- Hand grip of a small valve, turned with gloves on, up to 2.5 N m.
- Datum: the grip's inner end, on the valve's axis.
- It is pressed over a bronze nut 18.9 in diameter and 21.5 long. A knurled band on the nut, 19.03 across, lies 10.5 to 15.5 from the nut's inner end. The nut goes in from outside and needs a stop.
- A 14 mm threaded neck passes in through the inner end.
- The nut takes all the thrust; the grip sees only torque.
- The valve runs at up to 150 °C and is baked at 200 °C.
- Weight counts: the whole product is hand-carried.
- 200 a year.

Only torque reaches this piece, so it can be light: 6061-T6, turned and anodised.

The grip is 35 mm across and 7.5 wide, knurled on its rim. There 2.5 N m takes 2,500 / 17.5 = 143 N of finger force. A 25 mm grip would take 200 N. The wide part sits at the outer end, away from the hot valve. Behind it a slim 22.2 hub covers the nut, with a 1.5 fillet where the two meet.

The 19.0 bore runs in 21.5 mm from outside and ends on a 1 mm lip, which stops the nut. A 14.6 hole in the lip clears the threaded neck. The bore is masked during anodising, so the coating does not alter the press fit, and a 0.3 chamfer leads the nut in.

The model, in build123d:

```python
"""Handle. The grip's rim is knurled on the lathe and drawn plain."""

from build123d import *

RIM_CHAMFER, EDGE = 0.6, 0.3
HANDLE_H = 22.5
HUB_D, HUB_L, HUB_FILLET = 22.2, 13.5, 1.5
GRIP_D, GRIP_W, CROWN_D = 35, 7.5, 26
HANDLE_BORE, LIP_D, LIP_T = 19, 14.6, 1
DRIVE_NUT_L = HANDLE_H - LIP_T


def turned(*outline):
    """A solid of revolution about z, from (diameter, z) corners."""
    with BuildPart(mode=Mode.PRIVATE) as part:
        with BuildSketch(Plane.XZ):
            Polygon(*[(d / 2, z) for d, z in outline], align=None)
        revolve(axis=Axis.Z)
    return part.part


c, grip_top = RIM_CHAMFER, HUB_L + GRIP_W
with BuildPart() as handle:
    add(turned((0, 0), (HUB_D - 2 * c, 0), (HUB_D, c), (HUB_D, HUB_L), (GRIP_D - 2 * c, HUB_L), (GRIP_D, HUB_L + c),
               (GRIP_D, grip_top - c), (GRIP_D - 2 * c, grip_top), (CROWN_D, HANDLE_H), (0, HANDLE_H)))
    root = handle.edges().filter_by(GeomType.CIRCLE).filter_by_position(Axis.Z, HUB_L, HUB_L).sort_by(SortBy.RADIUS)[0]
    fillet(root, HUB_FILLET)
    with Locations((0, 0, HANDLE_H)):
        CounterSinkHole(HANDLE_BORE / 2, HANDLE_BORE / 2 + EDGE, DRIVE_NUT_L, 90)
        Hole(LIP_D / 2)

result = handle.part
```
